This ring pushes wound steel cores off a mandrel, starting at their innermost turn, which may be only 0.2 mm thick.

Datum: mandrel axis; x forward from the machine's upright plate, y toward the arriving strip, z up.

- Mandrel: 60 mm diameter, x = 125 to 215. Four grooves along it, 6 mm wide with floors at 27 mm radius, lie at 45° to the vertical. A slot near the top holds the strip's start; its mouth spans 10.5 to 16 mm beside the vertical centre plane, toward +y, with its floor 26.7 mm above the axis.
- Cores begin at x = 163 or beyond.
- A fork that doesn't turn drives the ring by two lands, x = 126 to 135, 20 mm high and 68.6 mm apart. Round them it has a recess of 88 mm; its front is at x = 141.
- Push 4.7 kN, stroke 80 mm, at standstill. While winding, the ring turns with the mandrel at 200 rpm.
- Greased weekly; 30 a year.

A plain ring would meet a 0.2 mm turn only by its edge and could ride over it. So four fingers run in the mandrel's grooves and reach to 27.2 mm radius, 2.8 mm under the first turn. A tooth in the slot's mouth does the same for the strip's start. The fingers have 0.1 mm of play on each side, and they also make the ring turn with the mandrel.

The bore is 60.06 mm, so the mandrel centres the ring. After 80 mm the front face stands at x = 222, 7 mm past the mandrel's end, while 12 mm of the ring is still on it.

A groove 9.6 mm wide takes the fork's 9 mm lands with 0.3 mm each way, so the ring turns freely. But sharp inner edges on the lands would meet the groove's 0.8 mm root fillets after 0.12 mm, 0.18 mm short of its walls, and the full push would rest on these edges. So the fork's designer is asked for a 1 mm chamfer along the inner edges of its opening, front and back. It reaches 1.3 mm out from the neck, and the fillets only 0.8 mm. The lands then bear flat, and under full push they press with about 4700 / (2 x 6.4 x 20) = 18 N/mm². Under push, the front stands 0.7 mm proud of the fork, which therefore never touches the core.

O1 is turned, then hardened against wear. Bore and fingers are wire-cut afterwards, which leaves their pushing edges sharp.

CAD program (FreeCAD, mm):

```python
"""Stripper ring. Changed with the mandrel: once that is drawn out, it lifts out of the fork."""

import FreeCAD as App
import Part
from FreeCAD import Vector

MANDREL_D = 60  # set up for a 60/100 core
ROOT_R = 0.8  # a chamfer of 1 along the fork's opening clears it
SLIT_TURNS = (45, 135, 225, 315)
GROOVE_W, GROOVE_R = 6, (MANDREL_D / 2 - 3, MANDREL_D / 2 + 1)  # the mandrel's grooves: width, and radii from the floor to beyond its surface
SLOT_Z = (MANDREL_D / 2 - 3.3, MANDREL_D / 2 - 2.5)
SLOT_MOUTH_Y = 16
LIP_Y = 10.5
STRIPPER_X = 126
STRIPPER_RING_D, STRIPPER_RING_NECK, STRIPPER_RING_X, STRIPPER_RING_BORE, FINGER_PLAY = 84, 68, (123, 142), MANDREL_D + 0.06, 0.1
STRIPPER_LAND_X = STRIPPER_X + 9
STRIPPER_PLAY = 0.3
STRIPPER_GROOVE_X = (STRIPPER_X - STRIPPER_PLAY, STRIPPER_LAND_X + STRIPPER_PLAY)

ORIGIN, ALONG = Vector(0, 0, 0), Vector(1, 0, 0)


def turned(outline):
    """Revolves a closed outline of (diameter, level) about the X axis."""
    points = [Vector(level, d / 2, 0) for d, level in outline]
    return Part.Face(Part.makePolygon(points + points[:1])).revolve(ORIGIN, ALONG, 360)


start, end = STRIPPER_RING_X
length = end - start
edge = 0.5

# The necked ring, with both ends chamfered
ring = turned([
    (STRIPPER_RING_BORE, start),
    (STRIPPER_RING_D - 2 * edge, start),
    (STRIPPER_RING_D, start + edge),
    (STRIPPER_RING_D, STRIPPER_GROOVE_X[0]),
    (STRIPPER_RING_NECK, STRIPPER_GROOVE_X[0]),
    (STRIPPER_RING_NECK, STRIPPER_GROOVE_X[1]),
    (STRIPPER_RING_D, STRIPPER_GROOVE_X[1]),
    (STRIPPER_RING_D, end - edge),
    (STRIPPER_RING_D - 2 * edge, end),
    (STRIPPER_RING_BORE, end),
])
roots = [e for e in ring.Edges if isinstance(e.Curve, Part.Circle) and abs(2 * e.Curve.Radius - STRIPPER_RING_NECK) < 0.001]
ring = ring.makeFillet(ROOT_R, roots)
ring.rotate(ORIGIN, ALONG, SLIT_TURNS[0])  # puts the seam of the bore under a finger

tooth_y = LIP_Y + 3 * FINGER_PLAY
tooth_z = SLOT_Z[0] + FINGER_PLAY
tooth = Part.makeBox(length, SLOT_MOUTH_Y - tooth_y, MANDREL_D / 2 - 1 - tooth_z, Vector(start, tooth_y, tooth_z))

finger_r = GROOVE_R[0] + 2 * FINGER_PLAY
finger_w = GROOVE_W - 2 * FINGER_PLAY
finger = Part.makeBox(length, GROOVE_R[1] - finger_r, finger_w, Vector(start, finger_r, -finger_w / 2))
finger = finger.makeFillet(0.5, [e for e in finger.Edges if abs(e.Length - length) < 0.001])
fingers = [finger.rotated(ORIGIN, ALONG, turn) for turn in SLIT_TURNS]

result = ring.fuse([tooth] + fingers).removeSplitter()
Part.show(result)
```
